A battery pack in a window cleaning robot lies loose in a shallow cradle under a circuit board. Two of your parts keep it down and stop it from rattling. The pack is 72 x 32 x 15 mm and weighs 75 g. The board's underside is 7.5 mm above it. Soldered pins stand out of the board in two rows, about 17 mm in front of and behind the pack's middle, and must not be touched. The cradle holds the pack sideways. If the robot tumbles into its safety rope, the pack is thrown up with about 19 N. The parts go on before the board is screwed down, and must stay put until then. Two a robot make 80,000 a year.

The gap varies with the pack, which may also swell a little with age, so the part has to be springy. A block of foam does this with no fixing on the board. It is 9 mm thick and is squeezed by 1.5 mm, or 17%, when the board is screwed down.

Each pad measures 12 x 20 mm. With the 20 mm set front to back, it ends 10 mm from the pack's middle, well short of the soldered pins. Two pads share the 19 N over 480 mm², which is 40 kPa; how far the foam gives at that load is to be tested.

The foam is self-adhesive, so it stays on the pack while the board is fitted. It is cut from sheet on a steel-rule die, with corners of 1 mm radius.

CAD program (FreeCAD, mm):

```python
"""Battery pad."""

import FreeCAD as App
import Part
from FreeCAD import Vector

PAD = (12, 20, 9)


def pad(length, width, height, r):
    box = Part.makeBox(length, width, height, Vector(-length / 2, -width / 2, 0))
    corners = [
        e for e in box.Edges
        if e.BoundBox.ZLength > height / 2
    ]
    return box.makeFillet(r, corners)


foam = pad(*PAD, 1)

result = foam
Part.show(result)
```
